Design the body of a test socket, 3,000 a year. Datum: board top under the chip's middle. A JEDEC MS-026 BFB chip (20 mm body, 0.25 mm flash a side, 36 leads a side at 0.5 mm) lies with pressed feet 7.3 up. Each lead meets a 0.2 mm thick contact: tip 10.45 to 11.25 out and 7.85 up; root 11.8 to 19.5 out, underside at 2.6; 0.9 mm barb at 18.9, down to 1.2; 0.3 mm soldered tail at 12.5, 15 or 17.5 in turn. The lid's underside lies 8.2 up, hollowed to 11.2 over the middle 24.6 mm square; four blades of its pad, each 17.7 mm long and 10.75 to 11.6 out, come down between the guides and press the feet. The lid's 2 mm shaft, with a 4 mm E-ring at each end, lies 23.5 behind, 9.7 up; its knuckles, 3 mm in radius, span 9.3 to 15.2 each side and stop at 100°. A 24 mm wide hook pulls up with 20 N at height 4.8, 23 ahead. Three 2.2 mm board holes sit 16 by 16 from the middle, none at pin 1. Washed after soldering; used to 105 °C.

Lead and contact must meet within half their widths, 0.21 mm, so the leads themselves are located. Corner guides 17.8 mm apart take each 17.72 mm row by its end leads; the 20.6 mm nest only clears the body and its flash. Slots 0.25 mm wide, opening upward, hold tip and lead in line.

The base is injection moulded in PPS-GF40, which fills the 0.2 mm ribs and grows little more than the board. Each barb bites in a 0.8 mm pocket. Tails pass through 0.8 x 0.6 mm holes, free to bend between root and board.

Lugs outside the knuckles carry the shaft in 2.05 mm seats, and sunk lands below the knuckles stop the lid. The catch is a step open from below, so it needs no slide; above its 0.4 mm nose the wall slopes back to shed a released hook. Feet leave 0.3 mm for washing. Three 2 mm pegs, 3.6 mm long, let it fit one way only. Cored corners and centre keep thick sections out.

The model, in build123d:

```python
"""Base."""

from math import radians, tan
from build123d import *

LEADS = 36
PITCH = 0.5
ROOT_IN = 11.8
ROOT_OUT = 19.5
ROOT_Z = 2.6
TAIL_ROWS = (12.5, 15, 17.5)
BARB_OUT = 18.9
SEAT_D = 2.05
KNUCKLE_R = 3
PLAY = 0.2
HINGE = (23.5, 9.7)
DRAFT, CORNER_R = 1, 0.4
WIDTH, BASE_FRONT, BASE_REAR, RIM_Z = 43, -23.5, HINGE[0] + KNUCKLE_R, 7.9
LUG_OUT, LUG_R = 20.8, 2.6
STANDOFF = 0.3
FOOT_D = 4
PEG_D = 2
PEG_L = 3.6
PEG_LEAD = 0.5
PEG_GRID = 32
FLOOR_Z, WELL_W, WELL_OUT = 3.1, 18.5, 19.8
CORE_Z, CORE_OUT, NEST_CORE = 2.8, 18.8, 17
NEST, NEST_OUT, SEAT_Z, NEST_Z = 20.6, 11.5, 7, 9  # clears a body with 0.25 of mould flash a side
ROW_W, ROW_Z, GUIDE_H, GUIDE_SLOPE, INDEX = 17.8, 8.2, 1.8, 25, 0.6  # the guides take each row by its end leads
ROOT_SLOT, SLOT_W, SLOT_DRAFT, COMB_IN, COMB_OUT, COMB_Z = 0.22, 0.25, 0.5, 10.1, 10.9, 5.2  # the pitch needs slots and guides within 0.02
RIB_OUT, EAVES_Z, RIDGE_Z, RIDGE_W, RIDGE_IN, RIDGE_OUT = 10.7, 7.6, 7.8, 0.06, 10.3, 10.6  # the leads sink between ribs
TAIL_SLOT, BARB_SLOT, BARB_FLOOR = (0.8, 0.6), 0.8, 1  # a tail is free to bend from the root down to the board
CATCH_Z, CATCH_DEPTH, CATCH_OUT, CATCH_NOSE, CATCH_SLOPE = 4.8, 1.3, 12.8, 0.4, 30
BASE_HOLLOWS = [  # x from, x to, y from, y to, ceiling; each with its mirror image
    (0, CATCH_OUT, BASE_FRONT - 1, BASE_FRONT + CATCH_DEPTH, CATCH_Z),  # catch step
    (14.4, 19.7, -21.9, -20.3, 6.2),
    (0, 19.7, 21, 24.7, 4.4),
]
OPEN, HEEL_LAND = 100, 1.2  # the lid's knuckles then lie flat on two lands of the base
HEEL_Z = HINGE[1] - KNUCKLE_R * tan(radians((OPEN - DRAFT) / 2))
LID_REAR = HINGE[0] - KNUCKLE_R - PLAY
KNUCKLE_IN = 9.3
KNUCKLE_OUT = 15.2
LEAN = tan(radians(DRAFT))
ON_Z = (Align.CENTER, Align.CENTER, Align.MIN)
UNDER_Z = (Align.CENTER, Align.CENTER, Align.MAX)
SIDES = [Rot(0, 0, 180 + 90 * k) for k in range(4)]  # x points outward, y along the rising pin numbers
ALONG = [(i - (LEADS - 1) / 2) * PITCH for i in range(LEADS)]
LEAD_PLACES = [side * Pos(0, u) for side in SIDES for u in ALONG]
TAIL_PLACES = [place * Pos(TAIL_ROWS[n % 3], 0) for n, place in enumerate(LEAD_PLACES)]
PEG_PLACES = [side * Pos(PEG_GRID / 2, -PEG_GRID / 2) for side in SIDES[1:]]  # none at pin 1, so the socket fits one way only


def pair(x0, x1, y0, y1, radius=CORNER_R):
    """A rectangle and its mirror image across x = 0; they are one if x0 is 0."""
    with BuildSketch(mode=Mode.PRIVATE) as plan:
        with Locations(((x0 + x1) / 2, (y0 + y1) / 2), (-(x0 + x1) / 2, (y0 + y1) / 2)):
            Rectangle(x1 - x0, y1 - y0)
        if radius:
            fillet(plan.vertices(), radius)
    return plan.sketch


def flanks(middle, steps):
    """Both sides of a symmetric outline, from steps of width and height: along the left side and back along the right."""
    return [(middle - w / 2, z) for w, z in steps] + [(middle + w / 2, z) for w, z in steps[::-1] if w]


flare = 2 * tan(radians(SLOT_DRAFT))
mouth = SLOT_W + flare * (EAVES_Z - COMB_Z)
with BuildPart() as slot:  # for one contact: the root's groove, the barb's pocket, and the slot that tip and lead share
    for x0, x1, steps in (
            (ROOT_IN - PLAY / 2, ROOT_OUT + PLAY / 2, [(ROOT_SLOT + flare * (FLOOR_Z - ROOT_Z), FLOOR_Z), (ROOT_SLOT, ROOT_Z)]),
            (BARB_OUT - BARB_SLOT / 2, BARB_OUT + BARB_SLOT / 2, [(ROOT_SLOT, ROOT_Z), (ROOT_SLOT, BARB_FLOOR)]),
            (COMB_IN, ROOT_IN, [(mouth, EAVES_Z), (SLOT_W, COMB_Z)])):
        with BuildSketch(Plane.YZ.offset(x0)):
            Polygon(*flanks(0, steps), align=None)
        extrude(amount=x1 - x0)
with BuildPart() as rail:  # between the chip's body and the pad's blade; the slots part it into ribs with lead-ins
    with BuildSketch(Plane.XZ):
        Polygon((COMB_IN, SEAT_Z), (RIB_OUT, SEAT_Z), (RIDGE_OUT, RIDGE_Z), (RIDGE_IN, RIDGE_Z), align=None)
    extrude(amount=ALONG[-1], both=True)
    with BuildSketch(Plane.YZ):
        with GridLocations(PITCH, 0, LEADS, 1):
            Polygon(*flanks(0, [(PITCH - RIDGE_W, RIDGE_Z), (mouth, EAVES_Z)]), align=None)
    extrude(amount=RIB_OUT, mode=Mode.SUBTRACT)
with BuildPart() as base:
    rim = Plane.XY.offset(RIM_Z)
    with BuildSketch(rim):
        add(pair(0, WIDTH / 2, BASE_FRONT, BASE_REAR))
    extrude(amount=STANDOFF - RIM_Z, taper=DRAFT)
    # Hinge lugs, the sunk seats on which the open lid stops, and room for the rings
    with BuildSketch(Plane.YZ.offset(KNUCKLE_OUT + PLAY), Plane.YZ.offset(-LUG_OUT)):
        with Locations(HINGE):
            Circle(LUG_R)
            Rectangle(2 * LUG_R, HINGE[1] - RIM_Z, align=(Align.CENTER, Align.MAX))
            Circle(SEAT_D / 2, mode=Mode.SUBTRACT)
    extrude(amount=LUG_OUT - KNUCKLE_OUT - PLAY)
    sunk = HEEL_Z + HEEL_LAND * tan(radians(OPEN - DRAFT - 90))
    with BuildSketch(Plane.YZ.offset(KNUCKLE_IN - PLAY), Plane.YZ.offset(-KNUCKLE_OUT - PLAY)):
        Polygon((LID_REAR - PLAY, RIM_Z), (LID_REAR, sunk), (BASE_REAR - HEEL_LAND, sunk), (BASE_REAR, HEEL_Z), (BASE_REAR, RIM_Z), align=None)
    extrude(amount=KNUCKLE_OUT - KNUCKLE_IN + 2 * PLAY, mode=Mode.SUBTRACT)
    with BuildSketch(rim):
        add(pair(LUG_OUT, WIDTH / 2 + 1, LID_REAR - PLAY, BASE_REAR + 1, 0))
    extrude(amount=HEEL_Z - RIM_Z, taper=DRAFT, mode=Mode.SUBTRACT)
    # The wall slopes back above the catch, so that a released hook slides up and off it
    rise = RIM_Z - CATCH_Z - CATCH_NOSE
    nose = BASE_FRONT + rise * LEAN
    with BuildSketch(Plane.YZ):
        Polygon((BASE_FRONT - 1, RIM_Z), (nose, RIM_Z - rise), (nose + rise * tan(radians(CATCH_SLOPE)), RIM_Z), align=None)
    extrude(amount=CATCH_OUT, both=True, mode=Mode.SUBTRACT)
    # Nest for JEDEC MS-026 BFB: four corner guides funnel the rows of leads, and after them the pad's blades
    guide = NEST_OUT - ROW_W / 2
    with BuildSketch(rim) as guides:
        with GridLocations(ROW_W + guide, ROW_W + guide, 2, 2):
            Rectangle(guide, guide)
        chamfer(guides.vertices().sort_by_distance((-NEST_OUT, NEST_OUT))[0], INDEX)  # marks pin 1
    extrude(amount=GUIDE_H)
    for *size, throat in (NEST, NEST, NEST_Z), (2 * ROOT_IN, ROW_W, ROW_Z), (ROW_W, 2 * ROOT_IN, ROW_Z):
        with Locations((0, 0, SEAT_Z)):
            Box(*size, RIM_Z + GUIDE_H - SEAT_Z, align=ON_Z, mode=Mode.SUBTRACT)
        with BuildSketch(Plane.XY.offset(throat)):
            Rectangle(*size)
        extrude(amount=GUIDE_H, taper=-GUIDE_SLOPE, mode=Mode.SUBTRACT)
    with Locations(*SIDES):
        add(rail.part)
    with Locations(*SIDES), Locations((COMB_OUT, 0, COMB_Z)):
        Box(ROOT_IN - COMB_OUT, 2 * ALONG[-1], SEAT_Z - COMB_Z, align=(Align.MIN, Align.CENTER, Align.MIN), mode=Mode.SUBTRACT)
    # Contact wells and coring
    with BuildSketch(rim):
        with PolarLocations((NEST_OUT + WELL_OUT) / 2, 4):
            Rectangle(WELL_OUT - NEST_OUT, WELL_W)
    extrude(amount=FLOOR_Z - RIM_Z, taper=DRAFT, mode=Mode.SUBTRACT)
    with BuildSketch(rim):
        with GridLocations(NEST_OUT + CORE_OUT, NEST_OUT + CORE_OUT, 2, 2):
            RectangleRounded(CORE_OUT - NEST_OUT, CORE_OUT - NEST_OUT, 2 * CORNER_R)
        RectangleRounded(NEST_CORE, NEST_CORE, 2 * CORNER_R)
    extrude(amount=CORE_Z - RIM_Z, taper=DRAFT, mode=Mode.SUBTRACT)
    for *plan, ceiling in BASE_HOLLOWS:
        with BuildSketch(Plane.XY.offset(STANDOFF)):
            add(pair(*plan))
        extrude(amount=ceiling - STANDOFF, taper=DRAFT, mode=Mode.SUBTRACT)
    # Feet that leave a gap for washing, and locating pegs
    with GridLocations(PEG_GRID, PEG_GRID, 2, 2):
        Cylinder(FOOT_D / 2, STANDOFF, align=ON_Z)
    with Locations(*PEG_PLACES):
        Cylinder(PEG_D / 2, PEG_L, align=UNDER_Z)
    chamfer(base.edges().group_by(Axis.Z)[0], PEG_LEAD)
    with Locations(*LEAD_PLACES):
        add(slot.part, mode=Mode.SUBTRACT)
    with Locations(*TAIL_PLACES):
        Box(*TAIL_SLOT, ROOT_Z, align=ON_Z, mode=Mode.SUBTRACT)

result = base.part
```
